- Sets the rebound damping of a motorcycle shock by throttling oil inside its hollow rod.
- Datum: the axis of an adjusting screw that crosses the rod's axis at 90°. All distances run from there along the rod.
- The screw has a cone of 20° half angle. Where it meets the needle's axis, its diameter is 4.25 mm fully out, 4.8 mm one turn in and 6.98 mm fully in.
- Bore: 5 mm up to 147 mm, then 6 mm.
- O-ring 4.8 x 1.9 in the bore's wall, at 10.5 to 13 mm.
- Seat: the edge of a 3 mm hole at 177.75 mm. It must be shut with the screw fully in.
- Oil at up to 85 bar enters the bore at 149 mm. At rest a gas charge keeps it at 10 bar.
- Yearly need: 20,000.

The needle has to reach from the screw to the seat and follow the screw both ways. Oil pressure does the returning. At rest, 1 MPa on the full 4.8 mm gives 18 N toward the screw, which a sticking O-ring may hold up until the next ride. Rebound strokes then free the needle: even on the seat, their peak of 8.5 MPa on the ring between 3 and 4.8 mm gives 94 N, so no spring is needed.

It is turned from stainless steel 303. The body is 4.8 mm, which suits the O-ring, slides in the 5 mm bore and leaves 10 mm² for oil in the 6 mm bore.

The screw's end is a full ball of 2.4 mm radius, which touches the cone at one point at every setting. From fully out to fully in, the cone drives the needle by (6.98 - 4.25) / 2 = 1.37 mm.

The other end tapers at 20° half angle from 4.8 to 1.5 mm, so it closes the 3 mm hole part-way along the taper. The overall length of 176.2 mm puts the taper on the seat exactly when the screw is fully in.

CAD program (CadQuery, mm):

```python
"""Rebound needle.

z runs from the centre of its round end toward the seat. With the screw one turn in,
that centre lies 4.95 mm from the screw's axis. Names that end in _X are places along
the rod, counted from a point 31 mm before the screw's axis.
"""

import math
import cadquery as cq


def tan(angle):
    return math.tan(math.radians(angle))


CONE = 20
CYLINDER_X = 139
WIRE = 2.5
WIRE_Z = 9
HOOP_L = 3
SEAL_WASHER_Z = 27
SEAL_WASHER = (15, 28, 2.5)
TOP_OUT_L = 8
SEAL_HEAD_X = CYLINDER_X + WIRE_Z + WIRE / 2 - HOOP_L
SHOULDER_X = SEAL_HEAD_X + SEAL_WASHER_Z + SEAL_WASHER[2] + TOP_OUT_L
SPIGOT_L = 40
ROD_X = 39.5
ROD_SHOULDER = SHOULDER_X - ROD_X
ROD_L = ROD_SHOULDER + SPIGOT_L
JET_BORE = 3
JET_L = 15
SCREW_X = 31
SCREW_PITCH = 0.75
SCREW_TURNS = (-1, 4)  # out and in
NEEDLE_D, NEEDLE_TIP = 4.8, 1.5
WEDGE_D = 4.8
NEEDLE_X = SCREW_X + WEDGE_D / 2 + NEEDLE_D / 2 / math.cos(math.radians(CONE))  # centre of its round end
NEEDLE_TRAVEL = [turns * SCREW_PITCH * tan(CONE) for turns in SCREW_TURNS]
NEEDLE_POINT = [(d, ROD_X + ROD_L - JET_L - NEEDLE_TRAVEL[1] - NEEDLE_X + (JET_BORE - d) / 2 / tan(CONE)) for d in (NEEDLE_D, NEEDLE_TIP)]

r = NEEDLE_D / 2

needle = (
    cq.Workplane("XZ")
    .moveTo(0, -r)
    .threePointArc((r * math.sqrt(0.5), -r * math.sqrt(0.5)), (r, 0))
    .polyline([(d / 2, z) for d, z in NEEDLE_POINT], includeCurrent=True)
    .lineTo(0, NEEDLE_POINT[-1][1])
    .close()
    .revolve(360, (0, 0, 0), (0, 1, 0))
)

result = needle
```
